Nine cross walls keep a robot's box beam in shape; at 300 beams a year that is 2,700 pieces. The space for each is 264 mm between the beam's webs and 976 mm between its flanges. Each is fixed to the front web and both flanges; the back web goes on last, and only the end walls can still be joined to it.

The hardest places are above the two columns, where a pair of these walls leads the carriage's load down. Heights count from the lower flange. In an emergency stop the guides pull the front web with 13.7 kN at 853 mm and push it equally at 198 mm. The pair shares this, and its lower edges carry 9 kNm through the 12 mm flange into the column, which is only 100 mm wide and stands midway under the beam. Weight matters, as the beam is lifted whole.

I use 8 mm S235 plate, laser-cut to the full 264 × 976 mm, with three 170 mm holes on the centreline. The holes take out 4.3 kg a piece, or 39 kg a beam.

Their heights follow the load. Each wall of a pair carries 4.5 kNm at its foot, so the lowest 233 mm stay solid: 4,500,000 / 92,900 = 48 MPa over the full width. At the bottom edge the load narrows to the column. Spread at 45° through the flange it has 124 mm, which makes 4,500,000 / 20,500 = 220 MPa. The weight comes on top: carriage and robot hang 4.7 kN on the guides, 180 mm in front of the column's middle, which adds 0.42 kNm a wall, and 420,000 / 20,500 = 20 MPa. That makes 240 MPa, and S235 yields at 235 MPa, so the plate as drawn is too weak there. All nine walls must be cut from S355 instead, equally thick, which yields at 355 MPa.

The first hole is centred at 318 mm, where the moment has dropped to 3.7 kNm. The two 47 mm strips beside it see 54 MPa from that, and less than that again as the shear bends them. The other holes follow at 250 mm steps, at 568 and 818 mm, under less moment.

One pattern serves all nine places. The lightly loaded walls could be thinner, but a second piece would have to be kept apart in the weld shop.

The model, in build123d:

```python
"""Bulkhead. y runs up, and the lower flange's upper face is at y = -648; x runs back from the front web's outer face."""

from math import radians, sin, tan
from typing import NamedTuple
from build123d import *

X = Vector(1, 0, 0)
Z = Vector(0, 0, 1)
EDGE = 0.5  # lead-in chamfer of seats and spigots
POINT = tan(radians(20)) / 2


def on_z(z, x=0, y=0):
    return Plane((x, y, z), X, Z)


BEAM_Y = (-660, 340)
BEAM_DEEP = 280
WEB = 8
BEAM_FLANGE = 12


def outline(points, r=0):
    """A face through points; corners are rounded by r, or by a point's third number."""
    ends = []
    for before, here, after in zip(points[-1:] + points[:-1], points, points[1:] + points[:1]):
        p, radius = Vector(*here[:2]), here[2] if len(here) > 2 else r
        a, b = (Vector(*before[:2]) - p).normalized(), (Vector(*after[:2]) - p).normalized()
        half = radians(a.get_angle(b)) / 2
        ends.append((p + a * (radius / tan(half)), p + (a + b).normalized() * (radius / sin(half) - radius), p + b * (radius / tan(half))) if radius else (p,))
    edges = []
    for here, after in zip(ends, ends[1:] + ends[:1]):
        if len(here) > 1:
            edges.append(Edge.make_three_point_arc(*here))
        if (after[0] - here[-1]).length > 1e-6:
            edges.append(Edge.make_line(here[-1], after[0]))
    return Face(Wire(edges))


def disc(d):
    return Face(Wire.make_circle(d / 2))


def pad(plane, face, amount, mode=Mode.ADD):
    return extrude(plane * face, amount, dir=plane.z_dir, mode=mode)


def drilled_depth(h):
    """How far a hole's drill goes at full diameter."""
    return h.depth + (0.5 if h.through else 2 * h.pitch if h.kind == "tap" else 1.5 if h.kind == "ream" else 0)


def hole_shape(h):
    r, deep, above = h.d / 2, drilled_depth(h), 0.5
    if h.kind == "sink":
        wall = [(r, above), (r, 0), (0, -r)]
    elif h.kind == "bore":
        floor = deep if h.through else h.depth
        wall = [(r + EDGE, 0), (r, -EDGE), (r, -floor), (0, -floor)]
    elif h.through or h.kind == "flat":
        wall = [(r, above), (r, -deep), (0, -deep)]
    elif h.kind == "drill":
        wall = [(r, above), (r, -deep), (0, -deep - h.tip * h.d)]
    else:
        core = r - (h.pitch if h.kind == "tap" else 0.2) / 2
        wall = [(r, above), (r, -h.depth), (core, -h.depth), (core, -deep), (0, -deep - 2 * POINT * core)]
    section = Plane.XZ * outline([(0, wall[0][1])] + wall)
    return Plane(h.at, z_dir=h.way) * Solid.revolve(section, 360, Axis.Z)


def drill(holes):
    add([hole_shape(h) for h in holes], mode=Mode.SUBTRACT)


class Leaf(NamedTuple):
    """A flat of a sheet piece, anticlockwise. folds: (from, to, angle, leaf); that leaf's x runs along the edge, its y inward."""
    points: list
    cutouts: list = []
    folds: list = []

    def face(self):
        face = outline(self.points)
        return face.cut(*self.cutouts).face() if self.cutouts else face


def rectangle(u, v, r=0, cutouts=()):
    return Leaf([(u[0], v[0], r), (u[1], v[0], r), (u[1], v[1], r), (u[0], v[1], r)], list(cutouts))


def punched(d, spots):
    return [Pos(u, v) * disc(d) for u, v in spots]


WEB_Y = (BEAM_Y[0] + BEAM_FLANGE, BEAM_Y[1] - BEAM_FLANGE)
BULKHEAD_LEAF = rectangle((WEB, BEAM_DEEP - WEB), WEB_Y, 0, punched(170, [(BEAM_DEEP / 2, y) for y in (-330, -80, 170)]))
leaf = BULKHEAD_LEAF
thickness = WEB
holes = ()
level = 0

with BuildPart() as plate:
    pad(on_z(level), leaf.face(), thickness)
    if holes:
        drill(holes)

result = plate.part
```
